Sludge enters a tank-cleaning robot through a flat, flared mouth. Design its floor, whose front edge scrapes the tank's bottom.

Datum: the front edge, at the top face.
- Side walls of 3 mm stainless stand on the top face. Their outer faces are 164 apart at the throat, about 207 behind the edge, and 380 apart from 50 behind it forward. They are welded on from outside.
- At the throat the floor's rear edge butts against the throat plate, 5 mm stainless, and is welded to it. The plate's top leans 13 degrees forward.
- The mouth works pitched 15 to 37 degrees nose-down.
- The arm can press the edge on the floor with 1,100 N, at times on a single pebble. Payload on it is 250 N.
- Sludge must slide in over the edge without a step.
- Oily and chemical residues, water, grit.
- One per robot, 20 a year.

A pebble at mid-width is the hard case. Over about 374 mm between the sides, 1,100 N bends the floor by 103 N m. If a strip 100 mm deep carries it, 6 mm plate sees some 170 MPa; 3 mm would see four times that. So it is 6 mm, in 316 against the residues. That steel yields at about 205 MPa, which the same strip reaches at 5.5 mm, so only about 0.5 mm of the thickness is wear allowance. A floor worn below 5.5 mm must be replaced.

Six millimetres is too blunt to get under sludge. The front is ground from below at 20 degrees to a 2 mm lip, which leaves the top flat and without a step. The bevel is 11 mm long. Pitched at 20 degrees or more, the lip touches first; at the flattest 15 degrees the bevel's heel rides and lifts the lip by about 1 mm, which I accept.

The outline follows the walls and stands 5 to 6 mm outside them as a land for the weld: 390 wide in front, 176 at the throat. It is laser-cut, then ground.

The part in OpenSCAD (millimetres):

```openscad
// Mouth floor. Its top face is z = 0.

$fn = 96;
eps = 0.01;

// The point that lies so far ahead of another at that angle, and so far to the left.
function go(point, angle, ahead, left = 0) =
    [point[0] + ahead * cos(angle) - left * sin(angle),
     point[1] + ahead * sin(angle) + left * cos(angle)];

// A point of the side view in a frame with that origin and angle.
function seen_from(origin, angle, point) =
    go([0, 0], -angle, point[0] - origin[0], point[1] - origin[1]);

function heading(a, b) = atan2(b[1] - a[1], b[0] - a[0]);

FLANGE = [1109, 494];
FLANGE_ANGLE = -57;
COLLAR_L = 62;
BEND_R = 150;
BEND_ANGLE = 30;
THROAT_ANGLE = FLANGE_ANGLE + BEND_ANGLE;
THROAT_T = 5;
BEND_START = go(FLANGE, FLANGE_ANGLE, COLLAR_L);
THROAT = go(BEND_START, FLANGE_ANGLE + BEND_ANGLE / 2, 2 * BEND_R * sin(BEND_ANGLE / 2));
LIP = [1374, 273];
MOUTH_ANGLE = -14;
MOUTH_T = 3;
MOUTH_REAR_HALF = 82;
MOUTH_HALF = 190;
MOUTH_KNEE = -50;
MOUTH_LAND = 5;
// the floor is a wear plate, bevelled from below to a thin lip
MOUTH_FLOOR_T = 6;
LIP_T = 2;
LIP_BEVEL = 20;
THROAT_LEAN = MOUTH_ANGLE - THROAT_ANGLE;
THROAT_FACE = seen_from(LIP, MOUTH_ANGLE, go(THROAT, THROAT_ANGLE, THROAT_T));

// The x of the throat plate's face, at that height in the mouth; it is negative, behind the lip.
function throat_at(height) = THROAT_FACE[0] + (height - THROAT_FACE[1]) * tan(THROAT_LEAN);

// Corners as [x, y, radius]; a sharp corner has radius 0.
FLOOR_RIM = [
    [throat_at(MOUTH_T), MOUTH_REAR_HALF + MOUTH_LAND + 1, 0],
    [MOUTH_KNEE - 2, MOUTH_HALF + MOUTH_LAND, 10],
    [0, MOUTH_HALF + MOUTH_LAND, 2]
];

// The points of one corner, rounded between its neighbours.
function corner(before, here, after) =
    here[2] == 0 ? [[here[0], here[1]]] :
    let (
        way_in = heading(before, here),
        way_out = heading(here, after),
        turn = (way_out - way_in + 540) % 360 - 180,
        radius = sign(turn) * here[2],
        reach = here[2] * tan(abs(turn) / 2),
        centre = go(here, way_in, -reach, radius),
        steps = ceil($fn * abs(turn) / 360)
    )
    [for (k = [0 : steps]) go(centre, way_in + turn * k / steps, 0, -radius)];

// The points of a polygon whose corners are [x, y, radius].
function rounded(corners) =
    let (n = len(corners))
    [for (i = [0 : n - 1])
        each corner(corners[(i + n - 1) % n], corners[i], corners[(i + 1) % n])];

// The corners of one half (y > 0) and of its mirror image.
function both_sides(corners) = concat(
    corners,
    [for (i = [len(corners) - 1 : -1 : 0]) [corners[i][0], -corners[i][1], corners[i][2]]]
);

module floor_outline() {
    polygon(rounded(both_sides(FLOOR_RIM)));
}

// Everything below the bevel of the lip.
module lip_bevel() {
    length = 50;
    half_width = MOUTH_HALF + MOUTH_LAND + eps;
    translate([0, 0, -LIP_T])
        rotate([0, -LIP_BEVEL, 0])
            translate([-length, -half_width, -length])
                cube([2 * length, 2 * half_width, length]);
}

difference() {
    translate([0, 0, -MOUTH_FLOOR_T])
        linear_extrude(height = MOUTH_FLOOR_T)
            floor_outline();
    lip_bevel();
}
```
